A steel bail that works a breaker rocks through 22° between the long sides of its box, on one pivot at each side, 206 mm from the line end and 83 mm from the back; that makes 3,000 pivots a year. The sides' inner faces are 240.96 mm apart and get about 60 µm of powder coat, and the bail's legs are 1.9 mm thick, with 8.2 mm bores and outer faces 117.9 mm from the centre line, and must be fitted from inside the box. If someone pulls at the locked door, a hook 86 mm above the centre line loads the bail with 250 N, and the upper pivot takes 250 × (117 + 86)/234 = 217 N of it, in a dry room.

The pivot has to hold the leg clear of the wall, let it rock and keep it on. A 14 mm collar, 2.4 mm thick, fills the 2.6 mm between wall and leg with 0.2 mm to spare, and gives a broad face to weld to the box.

The 8 mm journal is 2.3 mm long for a 1.9 mm leg, so the leg stays free when clipped. A groove 6 mm in diameter and 0.75 mm wide takes a 0.7 mm spring clip, with a 1.5 mm head beyond it. The load is small: 217/(8 × 1.9) = 14 MPa in the bore.

All steps are round and on one axis, so the part is turned from bar and parted off. S235 is chosen because it welds well; the sulphur in free-cutting steel tends to crack the weld.

The pivot is masked when the box is painted, as 60 µm all round would take 0.12 of the 0.2 mm play.

The model, in build123d:

```python
"""Bail pivot. Diameters and lengths, one on the other from z = 0."""

from build123d import *

STUD = [(14, 2.4), (8, 2.3), (6, 0.75), (8, 1.5)]  # diameters and lengths from the wall


def rounds(points, d, z0, z1, mode=Mode.ADD, taper=0, plane=Plane.XY):
    """Circles at z0 above a plane, drawn to z1."""
    with BuildSketch(plane.offset(z0)) as plan:
        with Locations(*points):
            Circle(d / 2)
    extrude(plan.sketch, z1 - z0, taper=taper, mode=mode)


CENTRE = [(0, 0)]
steps = STUD

z = 0
with BuildPart() as pin:
    for d, length in steps:
        rounds(CENTRE, d, z, z + length)
        z += length

result = pin.part
```
